A clamp's handle pushes and pulls its plunger through this one cross pin.
- Two handle legs, each 3 mm thick, with inner faces 5.55 mm either side of the mid-plane. Both have 6 mm reamed holes.
- Between them is the plunger, 10.95 mm in diameter, with a 6 mm cross hole. It must turn freely on the pin through 186°.
- The pin must hold both legs on, and must never work loose.
- Link bars pass outside the legs, with inner faces 11.3 mm from the mid-plane. Nothing may touch them.
- Load: 1,330 N across the pin from the plunger, half to each leg, in either direction.
- It is washed daily and greased.
- 20,000 are needed a year.

The legs' outer faces are 17.1 mm apart, and that is the length of the shank. Outside each leg there is 2.75 mm before the link, too little for a nut but enough for a rivet. The head is 8.5 mm across and 2 mm high, which leaves 0.75 mm. The other end is a rolled tail 1.2 mm high.

The shank is 5.92 mm, so the plunger turns with 0.08 mm play. It is cut on two planes: 665 / (π × 5.92² / 4) = 24 MPa, low for 304.

I make it by cold heading, with a hollow tail so that rolling takes little force and does not swell the whole shank onto the plunger. The 4 mm bore runs only 1.5 mm into the leg. The shear plane is 3 mm in, so the section there is solid.

The part in CadQuery (millimetres):

```python
"""Plunger rivet."""

import cadquery as cq

PLATE = 3
RIVET_HOLE = 6
PIN_PLAY = 0.08
RIVET_HEAD_D = 8.5
HEAD_HEIGHT = 2
HEAD_R = 0.8
CURL_D, CURL_BORE, CURL_HEIGHT = 7.5, 4, 1.2  # the rolled tail
PLUNGER_HOLLOW = 1.5
LEG_Y = 5.55
PLUNGER_STEPS = [(RIVET_HOLE - PIN_PLAY, 2 * (LEG_Y + PLATE))]

part = (
    cq.Workplane("XY")
    .circle(RIVET_HEAD_D / 2)
    .extrude(HEAD_HEIGHT)
    .faces(">Z")
    .edges()
    .fillet(HEAD_R)
)
for d, length in PLUNGER_STEPS:
    part = part.faces("<Z").workplane().circle(d / 2).extrude(length)

result = (
    part.faces("<Z")
    .workplane()
    .circle(CURL_D / 2)
    .extrude(CURL_HEIGHT)
    .faces("<Z")
    .workplane()
    .hole(CURL_BORE, CURL_HEIGHT + PLUNGER_HOLLOW)
    .faces("<Z")
    .edges()
    .fillet(HEAD_R)
)
```
